Customers lay a round film chart on our comparator's leaning glass screen. It is 356 mm across, up to 0.2 mm thick, and weighs 28 g. Four clips must hold it by friction (take 0.2) while the screen is turned, and let it be slid in and out by hand.

Each clip is held at one end by an M3 button screw, 184 mm from the screen's centre. A nylon washer, 9 mm across and 0.8 mm thick, lies between clip and glass. From the screw the clip runs 20 degrees inward of the tangent, so the chart's edge crosses under it after 20.6 mm. It may cover the outer 8 mm of the chart at most, and must neither scratch it nor glare.

Rollers and a knob stand close by: stay within 193 mm of the centre and 11 mm above the glass. We need 800 a year.

This is a leaf spring, cut from hard 301 stainless strip, bent, and blackened against glare. The strip is 5 mm wide and 0.76 mm thick.

From the screw it rises 2 mm to a crown at 30 mm, which leaves room for the chart's edge to slide under. It then falls to a toe about 53 mm from the screw, 5 mm inside the chart's edge. The toe is rounded to 4 mm so that it does not scratch, and beyond it the tip turns up 3 mm for a fingernail.

Unloaded, the toe would lie 0.47 mm below the glass. With a 0.2 mm chart it is bent by 0.67 mm, and presses with 3 × 190,000 × 0.183 × 0.67 / 50³ = 0.56 N. The chart rubs on both the toe and the glass, so four clips hold 4 × 2 × 0.56 × 0.2 = 0.90 N by friction, against a chart of 0.27 N.

The screw's end is a 9 mm eye with a 3.4 mm hole. In the bare 5 mm strip that hole would leave only 0.8 mm on each side.

The model, in OpenSCAD:

```openscad
// Chart clip. Leaf spring, screwed on by its eye. It is drawn free, so its toe lies 0.47 in the glass that it presses on.
// The origin is on the screw's axis, on top of the washer, 0.8 above the glass; y runs along the clip, z away from the glass.

$fn = 96;

CLEARANCE_3 = 3.4;
CLIP_W = 5;
CLIP_T = 0.76;
CLIP_BEND_R = 4;
CLIP_BOW = [[0, 0], [10, 0], [30, 2], [54, -1.4], [60, 1.6]];  // its underside: screw, end of the foot, crown, toe, tip
CLIP_WASHER_D = 9;

eps = 0.01;
bend_steps = 12;

function heading(a, b) = atan2(b.y - a.y, b.x - a.x);
function left(h) = [-sin(h), cos(h)];

// Arc that rounds corner b, moved to the left by t.
function bend(a, b, c, radius, t) =
    let (
        h = heading(a, b),
        turn = heading(b, c) - h,
        r = sign(turn) * radius,
        start = b - r * tan(turn / 2) * [cos(h), sin(h)],
        centre = start + r * left(h)
    )
    [for (i = [0 : bend_steps]) centre - (r - t) * left(h + turn * i / bend_steps)];

// Line with rounded corners, moved to the left by t.
function bow_line(bow, radius, t) =
    let (n = len(bow) - 1)
    [
        bow[0] + t * left(heading(bow[0], bow[1])),
        for (i = [1 : n - 1]) each bend(bow[i - 1], bow[i], bow[i + 1], radius, t),
        bow[n] + t * left(heading(bow[n - 1], bow[n]))
    ];

// Strip over a line in y and z.
module leaf_spring(bow, width, t, radius) {
    under = bow_line(bow, radius, 0);
    top = bow_line(bow, radius, t);
    rotate([90, 0, 90])
        linear_extrude(width, center = true)
            polygon(concat(under, [for (i = [len(top) - 1 : -1 : 0]) top[i]]));
}

difference() {
    union() {
        leaf_spring(CLIP_BOW, CLIP_W, CLIP_T, CLIP_BEND_R);
        cylinder(d = CLIP_WASHER_D, h = CLIP_T);
    }
    translate([0, 0, -eps])
        cylinder(d = CLEARANCE_3, h = CLIP_T + 2 * eps);
}
```
